A pellet stove's door seals with a 10 mm glass-fibre rope, bedded in cement. This part holds one upright run of it on the door's back. There are two a door, so 6,000 a year.

Datum: centre of the rope's rectangle on the door's flat steel back; depth is measured from that back toward the stove.

- Rope: the centre of the upright run is 122 mm to the side. The rope turns the corners at 219.5 mm above and below.
- Cross runs: they have their own holders, which start 212.5 mm above and below the centre and end 107.5 mm to the side.
- Glass clamps: they reach 109 mm to the side.
- Door back: ends 130 mm to the side at the hinges. On the latch's side it runs on to 163.5 mm, but a cut-out beside the latch's pivot comes in to 140 mm.
- Stove front: 8 mm from the door's back when shut. Only the rope may touch it, squeezed by about 3 mm.

The rope pushes sideways as it flattens. The place is hot, and the cement must stay put when the rope is renewed.

The rope needs a floor to press on and two walls to stop it spreading, so the part is a plain U in 1 mm DC01 sheet.

Outside it is 14 mm wide, which fits the 21 mm strip between glass clamps and door edge at the hinges; the latch's side has more. Inside it is 12 mm, so a 10 mm rope has 1 mm each side for cement and for flattening.

The floor lifts the rope by 1 mm. The gap to the stove is then 7 mm, which gives the 3 mm squeeze. The walls are 5 mm high overall and stay 3 mm clear of the stove front.

The length is 410 mm. Its ends stop 7.5 mm short of the cross runs' holders, so the rope bends round the corner freely and no mitres are needed.

It is laser cut, folded twice, spot welded to the door's back, and painted with the door.

CAD program (CadQuery, mm):

```python
"""Rope channel long. Its origin is the middle of the upright run on the door's back, 122 mm to the side of the brief's datum; y runs toward the stove, z up."""

import cadquery as cq

SKIN = 1
CHANNEL, CHANNEL_LS = (14, 5), (410, 215)


def make_rope_channel(length):
    wide, high = CHANNEL
    inside = (
        cq.Workplane("XY", origin=(0, SKIN, 0))
        .box(wide - 2 * SKIN, high - SKIN, length, centered=(True, False, True))
        .edges("|Z").edges("<Y").fillet(SKIN)
    )
    return (
        cq.Workplane("XY")
        .box(wide, high, length, centered=(True, False, True))
        .edges("|Z").edges("<Y").fillet(2 * SKIN)
        .cut(inside)
    )


long_channel = make_rope_channel(CHANNEL_LS[0])

result = long_channel
```
